We need 1,600 drivers a year to link a pneumatic piston rod to the gripper jaw above it, pushing with up to 1,005 N and pulling with 844 N. Depths count from the jaw's top face: the jaw's end face reaches 25.5 mm down, with M6 threads at 7.5 and 19.5 mm and 3 mm pins at 13.5 mm, 5.2 mm each side of the middle; the rod's axis is at 52.5 mm, and its end has a 14.6 mm shoulder with flats 11 mm apart and 2.5 mm long, then a stub 9 mm across and 2.6 mm long, closed by a 12 mm washer and an M6 screw, together 7.6 mm high. The rod mustn't turn or take side load from the jaw's play, about 0.1 mm at the rod, and the driver travels in a greased slot 16.8 mm wide with its floor at 61.5 mm and 13.3 mm of length to spare behind the jaw.

The push acts far below the jaw, so the part is a bent lever. Just under the jaw the leg is 15.4 by 12.5 mm and sees 1,005 × 27 / 401 = 68 MPa. Quenched and tempered 42CrMo4 bar carries that easily. It is milled in two set-ups and zinc plated.

The head is 16.4 mm wide. Below it the leg is relieved to 15.4 mm, which leaves 0.7 mm a side in the slot. Counterbores 6.4 mm deep sink the jaw screws' heads.

At the rod, a slot 11.8 mm wide takes the flats and stops rotation. The stub passes a 9.8 mm hole in a web 2.4 mm thick. The stub is 0.2 mm longer than the web, so the washer clamps on the stub and leaves the driver free. The rod can float 0.4 mm each way, which is more than the jaw's play. A 13 mm counterbore, 7.8 mm deep, hides the washer and screw.

The model, in CadQuery:

```python
"""Driver. Carries the rod's force up to the jaw. Origin: top of the face that meets the jaw."""

import math
import cadquery as cq

DRILL_ANGLE = 140
BREAK = 0.4  # broken edges and lead-ins
HEIGHT = 76.5
AXIS_Z = 28
JAW_PROUD = 4
JAW_CHAMFER = 0.75
JAW_TOP_Z = HEIGHT + JAW_PROUD
DRIVER_T, DRIVER_W = 12.5, 16.4
DRIVER_H, DRIVER_HEAD, DRIVER_LEG_DROP, DRIVER_LEG_W = 60.5, 22, 25, 15.4  # the leg is relieved where it runs in the channel
M6_CLEAR = 6.6
M6_CBORE_D = 11
DRIVER_CBORE = 6.4
JAW_SCREW_DROPS, ROD_DROP = (7.5, 19.5), JAW_TOP_Z - AXIS_Z  # below the jaw's top face
PIN_DROP, PIN_YS = sum(JAW_SCREW_DROPS) / 2, (-5.2, 5.2)
PIN_D = 3
PIN_HOLE = 4.5
ROD_FLOAT = 0.4
STUB_D = 9
FLAT_AF = 11
DRIVER_SLOT, ROD_CBORE_D, ROD_CBORE = 2.3, 13, 7.8
DRIVER_SLOT_W, STUB_HOLE = FLAT_AF + 2 * ROD_FLOAT, STUB_D + 2 * ROD_FLOAT


def point(d):
    """Height of a drill's point."""
    return d / 2 / math.tan(math.radians(DRILL_ANGLE / 2))


def mirrored(half):
    """A closed outline from its right half."""
    return [*half, *[(-u, v) for u, v in reversed(half)]]


def driver_outline():
    """The driver as (y, z), z = 0 on its top."""
    head, leg, c = DRIVER_W / 2, DRIVER_LEG_W / 2, JAW_CHAMFER
    return mirrored([(leg - c, -DRIVER_H), (leg, c - DRIVER_H), (leg, -DRIVER_LEG_DROP), (head, -DRIVER_HEAD), (head, -c), (head - c, 0)])


def pin_hole(y):
    """A blind pin hole in the face at x = 0, with its lead-in and the drill's point."""
    r = PIN_D / 2
    return (
        cq.Workplane("XY", origin=(0, y, -PIN_DROP))
        .polyline([(0, 0), (0, r + BREAK), (-BREAK, r), (-PIN_HOLE, r), (-PIN_HOLE - point(PIN_D), 0)])
        .close()
        .revolve(360, (0, 0, 0), (1, 0, 0))
    )


driver = (
    cq.Workplane("YZ")
    .polyline(driver_outline())
    .close()
    .extrude(-DRIVER_T)
    .faces("|X")
    .edges()
    .chamfer(JAW_CHAMFER)
)

# takes the rod's flats
driver = driver.cut(cq.Workplane("XY", origin=(0, 0, -ROD_DROP)).box(2 * DRIVER_SLOT, DRIVER_W, DRIVER_SLOT_W))

screw_points = [(-drop, 0) for drop in JAW_SCREW_DROPS]
driver = (
    driver.copyWorkplane(cq.Workplane("ZY", origin=(-DRIVER_T, 0, 0)))
    .pushPoints(screw_points)
    .cskHole(M6_CBORE_D, M6_CBORE_D + BREAK, 90, depth=DRIVER_CBORE)
    .copyWorkplane(cq.Workplane("ZY", origin=(-DRIVER_T, 0, 0)))
    .pushPoints(screw_points)
    .hole(M6_CLEAR)
    .copyWorkplane(cq.Workplane("ZY", origin=(-DRIVER_T, 0, 0)))
    .pushPoints([(-ROD_DROP, 0)])
    .cskHole(ROD_CBORE_D, ROD_CBORE_D + BREAK, 90, depth=ROD_CBORE)
    .copyWorkplane(cq.Workplane("YZ", origin=(-DRIVER_SLOT, 0, 0)))
    .pushPoints([(0, -ROD_DROP)])
    .cskHole(STUB_HOLE, STUB_HOLE + 2 * BREAK, 90)
)

for y in PIN_YS:
    driver = driver.cut(pin_hole(y))

result = driver
```
